The gripper of a rope-suspended lifting arm must turn by hand, half a turn each way, under a load of up to 840 N. Design the spindle it hangs on; 150 a year.

Datum: the top face of the gripper's housing, z up. Above, an M12 eye bolt takes the rope: thread 20.5 mm long, collar 30 mm across. It must be locked against unscrewing by an M6 set screw from the side. The housing's roof is 20 mm thick and holds a plain bush for a 15 mm shaft, 15.12 mm in the bore, whose flange stands 1 mm above the roof. Under the roof lies a 51102 thrust bearing, 15 x 28 x 9 mm, carried by an M12 castellated nut 18 mm high. The nut's 4 mm pin sits 15 mm below its bearing face. The load must pass through the bearing and not through the bush flange. Dusty hall.

Everything sits on one axis, so the spindle is turned from C45 bar and zinc-plated.

The shank is 15 mm across for bush and bearing and 30.2 mm long: roof 20, bearing 9, and 1.2 mm of lift. The weight hangs on the nut and so goes through the bearing; the lift keeps the head 0.2 mm clear of the bush flange, so that the tightened nut can't clamp the roof. The nut runs up to the shank's shoulder and is then eased back to the next slot, which only widens that gap. Over the zinc the shank measures 15.012 mm: a light press for the bearing's shaft washer, and 0.1 mm of play in the bush.

Below the shoulder follow a 9.4 mm relief and the M12 thread, with a 4 mm cross hole for the pin. The relief is the thinnest section under the full load; 840 N gives it 12 MPa.

The head is 44 mm across and 32 mm high. That leaves depth for the eye bolt's blind thread, a 32 mm flat for its collar and a long M6 thread for the set screw, which enters 18 mm above the head's underside.

The part in FreeCAD (millimetres):

```python
"""Swivel spindle, z up. The origin is on the head's underside, 1.2 mm above the housing's top face."""

import FreeCAD as App
import Part
from FreeCAD import Vector

X, Y, Z = Vector(1, 0, 0), Vector(0, 1, 0), Vector(0, 0, 1)
M6 = 6
M12 = 12
PITCH = {M6: 1, M12: 1.75}
BALL_PRESS = 0.012
SWIVEL_ROOF = 20
SPINDLE_D = 15
SPINDLE_HEAD_D = 44
SPINDLE_HEAD_H = 32
THRUST_H = 9
EYE_SCREW_Z = 18
SPINDLE_LIFT = 1.2
NUT_PIN = 4
NUT_PIN_Z = 15
EYE_SHANK = 20.5


def drill(body, d, at, along, depth):
    return body.cut(Part.makeCylinder(d / 2, depth, Vector(*at), along))


def tap(body, d, at, along, depth):
    """A blind thread; its core hole goes three pitches deeper."""
    body = drill(body, d, at, along, depth)
    return drill(body, round(d - PITCH[d], 1), at, along, depth + 3 * PITCH[d])


def spin(*outline):
    """Revolves a half section of (radius, z) corners about z."""
    points = [Vector(x, 0, z) for x, z in outline]
    half = Part.Face(Part.makePolygon(points + points[:1]))
    return half.revolve(Vector(0, 0, 0), Z, 360)


SPINDLE_SHANK, SPINDLE_THREAD, SPINDLE_RELIEF = SPINDLE_LIFT + SWIVEL_ROOF + THRUST_H, 22, (9.4, 2.5)

head, r, neck, end = SPINDLE_HEAD_D / 2, (SPINDLE_D + BALL_PRESS) / 2, -SPINDLE_SHANK - SPINDLE_RELIEF[1], -SPINDLE_SHANK - SPINDLE_THREAD
spindle = spin((0, end), (M12 / 2 - 1.3, end), (M12 / 2, end + 1.3), (M12 / 2, neck), (SPINDLE_RELIEF[0] / 2, neck), (SPINDLE_RELIEF[0] / 2, -SPINDLE_SHANK),
               (r - 0.3, -SPINDLE_SHANK), (r, 0.3 - SPINDLE_SHANK), (r, 0), (head, 0), (head, SPINDLE_HEAD_H - 6), (head - 6, SPINDLE_HEAD_H), (0, SPINDLE_HEAD_H))
spindle = tap(spindle, M12, (0, 0, SPINDLE_HEAD_H), -Z, EYE_SHANK + 2.5)
spindle = drill(spindle, M6, (0, 0, EYE_SCREW_Z), Y, head + 1)
spindle = drill(spindle, NUT_PIN, (-r, 0, -SPINDLE_SHANK - NUT_PIN_Z), X, 2 * r)

result = spindle
Part.show(result)
```
